A removable cover is needed for the electronics end of a robot's large joints, two per robot and 120 a year, against spatter, dust and knocks. From the joint's turning face, the aluminium housing is a 170 mm barrel with a 166 mm side port centred 108 mm up; its opening is a flat cut at 41°, rising toward the port and starting 58 mm up on the far side, with a 5 mm wall whose inner edge is milled back 0.8 mm and 2.5 mm deep, and a 3 mm foam gasket on it must be squeezed to 2 mm. Three slender M3 posts, 5.5 mm across flats, which also hold the circuit boards, end 182.7 mm up on an 82 mm circle at 60°, 180° and 300° from the port, and they must not take side knocks. The cap is held to them by M3 button screws on 7 mm nylon washers, which seal the screw holes.

At 120 a year a mould for this slanted shell doesn't pay, so it is laser-sintered in PA12 and painted. The skin continues the housing's barrel and is 2.5 mm thick. It ends in a crown that slopes 10° with a rounded edge.

Three bosses, 11 mm across, land on the posts. They stop the cap with 2 mm left at the rim, so the posts set the gasket's squeeze, as long as the screws are turned to no more than 0.15 N m. Round its 4.5 mm hole, each boss has only 10 mm² on its post: 0.15 N m draws a screw to about 250 N, which makes 24 MPa there, but an M3's usual 1.2 N m would draw it to 2 kN and crush the PA12 at over 190 MPa. The screw heads sit in 8 mm wells over a 2 mm floor.

Side knocks go to the housing. A lip, 1.6 mm thick, dips 2 mm into the milled mouth with 0.45 mm of play a side, which allows for print and paint. The screw holes are 4.5 mm for M3, so they have 0.75 mm a side, but the tightened screws grip the cap to the posts by friction. With the play left open, a knock would therefore bend the posts, by 0.45 mm across the port's axis and 0.6 mm along it, before the lip touched. So eight pads are spaced round the outside of the 2 mm that dips into the mouth, each about 10 mm long and 0.9 mm high. A print 0.25 mm small and a mouth 0.1 mm large widen the play to 0.8 mm, so every pad has something to file. They are filed after painting, until they just touch the mouth with all three bosses down on the posts. A filed cap fits its own housing only, and a spare is filed anew. A 0.6 mm lead-in helps the lip find the mouth.

The part in build123d (millimetres):

```python
"""Large cap."""

import functools
from math import cos, radians, sin
from build123d import *

class Sizes:
    def __init__(self, **sizes):
        self.sizes = sizes

    def __getattr__(self, name):  # asked only for what isn't set on the object itself
        return self.sizes[name]


UP = (Align.CENTER, Align.CENTER, Align.MIN)
DOWN = (Align.CENTER, Align.CENTER, Align.MAX)
PX = (1, 0, 0)
PZ = (0, 0, 1)
CAP_HEAD = {3: 5.5, 4: 7, 5: 8.5, 6: 10, 8: 13, 12: 18}
WASHERS = {3: (3.2, 7, 0.5), 4: (4.3, 9, 0.8), 5: (5.3, 10, 1), 8: (8.4, 24, 2), 12: (13, 20, 2)}  # ISO 7089; M8: ISO 7093; M12: ISO 7092
CAP_WALL, CAP_SLANT, CAP_SEAT, CAP_BOSS, CAP_WELL = 2.5, 10, 12, 11, 8
LIP_SEAT, LIP_DEPTH, LIP_T = 0.8, 2, 1.6  # a cap's lip sits in the housing's milled mouth, and takes knocks off the posts by its pads
LIP_PLAY = 0.45
LIP_LEAD = 0.6
LIP_PADS, LIP_PAD_L, LIP_PAD_H = 8, 10, 0.9  # drawn as printed, 0.45 into the mouth's wall: filed at fitting until they just touch it
CAP_HOLE = 4.5  # wide, so that the lip's pads place the cap, and not its screws
GASKET_GAP = 2
BOARD_T, BOARD_GAP, RING_T, RING_GAP, BEARING_W = 1.6, 8, 2.5, 1.3, 7
RING_HUB = 7
POSTS = (60, 180, 300)
BIG_REAR = dict(rear="Large", tail=30, tail_bore=22, key=(4, 12, 2.5), bearing=42, tube=20, tube_bore=17, tube_bearing=27, brake_d=90, brake_t=17, brake_ear=2,
                brake_post=20, post_pcd=82, ring_d=56, control_d=92, power_d=106, power_hole=34, header_r=36, socket_r=32, hub_r=36, coil_r=46)


def module(**sizes):
    """A joint's sizes, with the stations along its axis."""
    j = Sizes(**sizes)
    j.seat = j.flange_t + j.gear_front
    j.shoulder = j.seat + j.carrier_flange
    j.ring_end = j.shoulder + j.ring_l
    j.gear_end = j.seat + j.gear_back
    j.input_end = j.seat + j.input_back
    j.hub_end = j.input_end + j.hub_l
    j.stack_start = j.input_end + j.stack_at
    j.stack_end = j.stack_start + j.stack
    j.wall_start = j.stack_end + j.winding + 2
    j.carrier_end = j.wall_start + BEARING_W + 1
    j.key_z = j.carrier_end + 1 + j.key[1] / 2
    j.control_z = j.carrier_end + j.brake_ear + j.brake_post
    j.rotor_ring_z = j.control_z - RING_GAP - RING_T
    j.shaft_end = j.rotor_ring_z + RING_T
    j.output_ring_z = j.control_z + BOARD_T + RING_GAP
    j.tube_end = j.output_ring_z + RING_HUB + 1
    j.power_z = j.control_z + BOARD_T + BOARD_GAP
    j.post_end = j.power_z + BOARD_T + j.cap_post
    j.length = j.post_end + CAP_SEAT
    return j


LARGE = module(name="Large", d=170, port_d=166, port_z=108, port_x=95, seam=6, cap_low=58, cap_angle=41, nose=24, blend=12,
               wall=5, port_wall=9, pad=13, pilot=50, ring_l=17, flange_t=10, seal=(105, 125, 8), cap_post=30, bus_d=6.6, lead_way=14, sink_back=57, sink_screw=30,
               size=32, gear_d=147, gear_flange=11, gear_pcd=132, m=5, gear_body=115, gear_front=25, gear_back=32.5, gear_bore=36, gear_shaft=44,
               out_d=97, out_pcd=72, input_d=54, input_pcd=45, input_m=4, input_back=39.5, gear_screw=30, tube_screw=25, link_screw=30, flange_screw=16, dowel_l=16,
               carrier_d=122, carrier_flange=4, motor_can=120, motor_d=115, stack=25, stack_at=3.5, winding=6.5, air_d=87, rotor_bore=72, rim=2.8, slots=24, poles=28, hub_l=16,
               life=178, rated=281, peak=433, speed=120, motor_nm=3.9, rpm=2000, amps=15, brake_nm=4, gear_grams=(3060, 900, 400), motor_grams=(549, 370, 367), **BIG_REAR)


def polar(r, angle, z=0):
    return (r * cos(radians(angle)), r * sin(radians(angle)), z)


def circle(pcd, angles, z=0):
    return [polar(pcd / 2, a, z) for a in angles]


def port(j):
    """The face of a housing's side port: z out of it, x toward the cap."""
    return Plane((j.port_x, 0, j.port_z), x_dir=PZ, z_dir=PX)


def cap_plane(j):
    return Plane(Pos(-j.d / 2, 0, j.cap_low) * Rot(0, -j.cap_angle, 0))


def pad_d(j):
    """The raised ring that a link's screws bear on; from M4 they have washers."""
    return j.out_pcd + (WASHERS[j.m][1] if j.m > 3 else CAP_HEAD[j.m]) + 1


@functools.cache
def joint_body(j, inset=0, past=20):
    """Barrel and side port, blended and closed by the slanted crown, inset from the skin; both run past their faces."""
    with BuildPart() as body:
        with Locations((0, 0, -past)):
            Cylinder(j.d / 2 - inset, j.length + 3 * past, align=UP, rotation=(0, 0, 180))
        split(bisect_by=Plane(Pos(0, 0, j.length) * Rot(0, -CAP_SLANT, 0)).offset(-inset), keep=Keep.BOTTOM)
        fillet(body.faces().sort_by(Axis.Z)[-1].edges(), j.nose - inset)
        with BuildSketch(port(j).offset(past)):
            Circle(j.port_d / 2 - inset)
        extrude(amount=-j.port_x - past)
        fillet(body.edges(Select.NEW), j.blend + inset)
    return body.part


@functools.cache
def housing_room(j):
    """The cored room behind the gear's ring."""
    with BuildPart() as room:
        add(joint_body(j, j.wall))
        split(bisect_by=Plane.XY.offset(j.ring_end))
        split(bisect_by=port(j).offset(-j.port_wall), keep=Keep.BOTTOM)
        floor, wall = room.faces().sort_by(Axis.Z)[0], room.faces().sort_by(Axis.X)[-1]
        fillet(list(dict.fromkeys(floor.edges() + wall.edges())), 2)
        with Locations(port(j)):
            Cone(pad_d(j) / 2, pad_d(j) / 2 + 2 * j.pad, j.pad, align=DOWN, mode=Mode.SUBTRACT)
    return room.part


def flat_section(body, plane):
    return plane.to_local_coords(split(body, plane, Keep.BOTTOM, mode=Mode.PRIVATE).faces().filter_by(plane).sort_by(SortBy.AREA)[-1])


def mouth(j, grow=0, points=48):
    """The milled outline of a housing's mouth, in the cap's plane."""
    cored = flat_section(housing_room(j), cap_plane(j)).outer_wire()
    spots = [(cored @ (k / points), (cored % (k / points)).cross(Vector(PZ))) for k in range(points)]
    out = 1 if spots[0][1].dot(spots[0][0] - cored.bounding_box().center()) > 0 else -1
    return Face(Wire(Edge.make_spline([p + side * out * (LIP_SEAT + grow) for p, side in spots[::out]], periodic=True)))


def mouth_plug(j, *levels):
    """A solid of the mouth's outline. Each level: its height over the cap's plane, and how far it is grown."""
    sections = [cap_plane(j).offset(z) * mouth(j, grow) for z, grow in levels]
    with BuildPart() as plug:
        loft(sections, ruled=True)
    return plug.part


CAP_FLOOR = 2  # under the heads of the cap's screws
j = LARGE

rim, way_in = cap_plane(j).offset(GASKET_GAP), mouth(j, -LIP_PLAY - LIP_T)
spigot = mouth_plug(j, (GASKET_GAP, -LIP_PLAY), (LIP_LEAD - LIP_DEPTH, -LIP_PLAY), (-LIP_DEPTH, -LIP_PLAY - LIP_LEAD))
pad_out = LIP_PAD_H - LIP_PLAY
with BuildPart() as pads:  # the lip's outline, grown by their height and cut to short lengths
    add(mouth_plug(j, (GASKET_GAP, pad_out), (LIP_LEAD - LIP_DEPTH, pad_out), (-LIP_DEPTH, pad_out - LIP_LEAD)))
    with BuildSketch(cap_plane(j)):
        with Locations(way_in.bounding_box().center()):
            with PolarLocations(0, LIP_PADS):
                Rectangle(j.d, LIP_PAD_L, align=(Align.MIN, Align.CENTER))
    extrude(amount=-LIP_DEPTH - 1, mode=Mode.INTERSECT)
with BuildPart() as room:
    add(joint_body(j, CAP_WALL))
    split(bisect_by=port(j).offset(-CAP_WALL), keep=Keep.BOTTOM)
    split(bisect_by=rim.offset(LIP_T))
    extrude(rim * way_in, LIP_T, rim.z_dir)
    extrude(rim * way_in, GASKET_GAP + LIP_DEPTH, -rim.z_dir)
    with Locations(*circle(j.post_pcd, POSTS, j.post_end)):
        Cylinder(CAP_BOSS / 2, j.nose + CAP_SEAT, align=UP, mode=Mode.SUBTRACT)
with BuildPart() as part:
    add(joint_body(j))
    split(bisect_by=port(j), keep=Keep.BOTTOM)
    split(bisect_by=rim)
    add(spigot)
    add(pads.part)
    add(room.part, mode=Mode.SUBTRACT)
    with Locations(*circle(j.post_pcd, POSTS, j.post_end)):
        Cylinder(CAP_HOLE / 2, CAP_FLOOR, align=UP, mode=Mode.SUBTRACT)
        with Locations((0, 0, CAP_FLOOR)):
            Cylinder(CAP_WELL / 2, j.nose + CAP_SEAT, align=UP, mode=Mode.SUBTRACT)

result = part.part
```
